Two of these, one on each side, latch the battery cover of a hand-held device and let it go when squeezed with about 8 N. Each sits on a leaf spring 7.4 mm wide and 0.3 mm thick with a 5.2 mm hole midway across its width; take the hole's centre on the leaf's inner face as the datum. On the outside a brass charging contact, 6 mm across with a 5 mm bore and 6.1 mm long, has to be held against the leaf. The handle's lug is 4.2 mm wide; its face lies 1.1 mm outward of the datum and its underside 5.5 mm below. The leaf swings the button inward by 8° about an axis 9.9 mm to one side, and the battery's flat side, 3.8 mm inward, should end that swing. Closing the cover pushes the button down past the lug, which must need no squeeze. That makes 10,000 a year.

The button must snap, slide over a lug and hold a metal ring, which suits acetal: it is tough, slippery and can be staked hot. It is injection moulded with a plain stud.

The 4.9 mm stud passes through leaf and ring, and its end is formed into a 5.6 mm head over the ring. A 2.6 mm core from the back keeps the stud from sinking.

Below the plate a barb 3.6 mm wide hooks 0.8 mm under the lug, with 0.2 mm of play. At 8° even the barb's edge nearest the axis moves 8.1 x tan 8° = 1.1 mm, so it comes free. Its lower side is a 26° ramp, which pushes the button aside as the cover closes.

The plate is 6.6 mm wide and 1.9 mm deep. At 8° its far edge, 13.2 mm from the axis, has moved 1.9 mm and lands on the battery, which spares the leaf from being bent further.

CAD program (OpenSCAD, mm):

```openscad
// Release button. z = 0 lies on the contact spring; the barb points to -y. The head is staked over the contact ring.

$fn = 96;

CONTACT_X = 27;
CONTACT_H = 8.5;
STUD_D = 5;
CONTACT_END = 20.7;
PACK_W = 21;
LATCH_Z = 14.3;
LATCH_H = 3;
LUG_Z = 15.4;
CATCH = 0.8;
BARB_W = 3.6;
LEAF_ROOT = 14.8;
// squeezed by so many degrees, the button lands on the pack
LEAF_HINGE = LEAF_ROOT + 2.3;
SQUEEZE = 8;
BUTTON_W = 6.6;
STUD_HEAD = 5.6;
BUTTON_BACK = LATCH_Z - PACK_W / 2 - (CONTACT_X + BUTTON_W / 2 - LEAF_HINGE) * tan(SQUEEZE);
PLAY = 0.2;

reach = CONTACT_H - LATCH_H + PLAY;
lug = LUG_Z - LATCH_Z;
top = CONTACT_END + 0.5 - LATCH_Z;
head_fillet = 0.3;
bore_d = 2.6;
bore_taper = 0.8;
eps = 0.01;

module plate() {
    translate([-BUTTON_W / 2, -3.9, -BUTTON_BACK])
        cube([BUTTON_W, BUTTON_W + 0.6, BUTTON_BACK]);
}

module barb() {
    rotate([90, 0, 90])
        linear_extrude(BARB_W, center = true)
            polygon([
                [-3, -BUTTON_BACK],
                [-3, 0],  // rooted in the plate
                [-3.9, 0],
                [-3.9, lug - 0.1],
                [-reach, lug - 0.1],
                [-reach, lug + CATCH],
                [-reach - 0.4, lug + CATCH],
                [-reach - 2.9, lug - 0.4],
                [-reach - 2.9, -BUTTON_BACK]
            ]);
}

// Stud with its rounded head
module stud() {
    rotate_extrude()
        polygon(concat(
            [
                [0, -eps],
                [STUD_D / 2 - 0.05, -eps],
                [STUD_D / 2 - 0.05, CONTACT_END - LATCH_Z],
                [STUD_HEAD / 2, CONTACT_END - LATCH_Z]
            ],
            [for (a = [0 : 7.5 : 90])
                [STUD_HEAD / 2 - head_fillet + head_fillet * cos(a),
                 top - head_fillet + head_fillet * sin(a)]],
            [[0, top]]
        ));
}

// Blind hole from the back, which narrows toward the head
module bore() {
    depth = top - 1.3 + BUTTON_BACK;
    translate([0, 0, -BUTTON_BACK - eps])
        cylinder(h = depth + eps,
                 r1 = bore_d / 2 + eps * tan(bore_taper),
                 r2 = bore_d / 2 - depth * tan(bore_taper));
}

difference() {
    union() {
        plate();
        barb();
        stud();
    }
    bore();
}
```
